Design the seat that joins a drone's satellite receiver to the top of its mast, 100 a year. The receiver is a 46 mm round puck of 22 g with a compass inside. In its flat underside are two M3 threads, 6 mm deep, 9.5 mm from the centre at 20° and 160°, counted from the right-hand side toward the nose. The mast is a 5 mm rod on the puck's centre line. Its flat, 0.5 mm deep and 6.35 mm long, faces the tail, with its middle 5 mm below the rod's end. The puck must fit one way only and keep its heading in vibration, outdoors, and nothing near it may be magnetic.

The seat must hold a light puck square and at a fixed heading without steel in its body. I turn it from 6061-T6 bar and anodise it.

- A disc, 28 mm across and 2 mm thick, carries the puck and stays hidden under it.
- A boss, 11 mm across, brings the total height to 11 mm. Its 5.1 mm socket is 9 mm deep, so the rod stops against a closed 2 mm floor.
- An M3 set screw enters from the tail side, 7 mm below the puck's face, which is the middle of the rod's flat. The boss wall gives it almost 3 mm of thread.
- Two 3.4 mm holes match the puck's threads. Both lie toward the nose, so the puck can't go on backwards. At 9.5 mm radius a 5.7 mm screw head clears the boss by about 1 mm.
- The set screw and the puck's two screws are A4 stainless, because ordinary steel ones would disturb the compass. All three go in with medium threadlocker against vibration.

The model, in FreeCAD:

```python
"""Puck seat, drawn upside down with the nose toward -y. The face that takes the puck is z = 0; the socket opens toward +z."""

import math
import FreeCAD as App
import Part
from FreeCAD import Vector

M3 = 3
M3_CLEAR = 3.4
MAST_BORE = 5.1
MAST_SCREW_ANGLES = (20, 160)  # both toward the nose, so that the puck fits one way only
PUCK_SCREW_R = 9.5
SEAT_D, SEAT_T, SEAT_BOSS_D, SEAT_H, SEAT_SOCKET, SEAT_SET_Z = 28, 2, 11, 11, 9, 7
EDGE_BREAK = 0.4


def polar(radius, angle):
    return radius * math.cos(math.radians(angle)), radius * math.sin(math.radians(angle))


PUCK_SCREWS = [polar(PUCK_SCREW_R, angle) for angle in MAST_SCREW_ANGLES]

seat = Part.makeCylinder(SEAT_D / 2, SEAT_T)
seat = seat.fuse(Part.makeCylinder(SEAT_BOSS_D / 2, SEAT_H)).removeSplitter()
seat = seat.cut(Part.makeCylinder(MAST_BORE / 2, SEAT_SOCKET, Vector(0, 0, SEAT_H - SEAT_SOCKET)))
ends = [e for e in seat.Edges if min(abs(e.CenterOfMass.z), abs(e.CenterOfMass.z - SEAT_H)) < 1e-4]
seat = seat.makeChamfer(EDGE_BREAK, ends)
holes = [Part.makeCylinder(M3_CLEAR / 2, SEAT_H, Vector(x, -y, 0)) for x, y in PUCK_SCREWS]
holes.append(Part.makeCylinder(M3 / 2, SEAT_BOSS_D, Vector(0, 0, SEAT_SET_Z), Vector(0, 1, 0)))
seat = seat.cut(holes)

result = seat
Part.show(result)
```
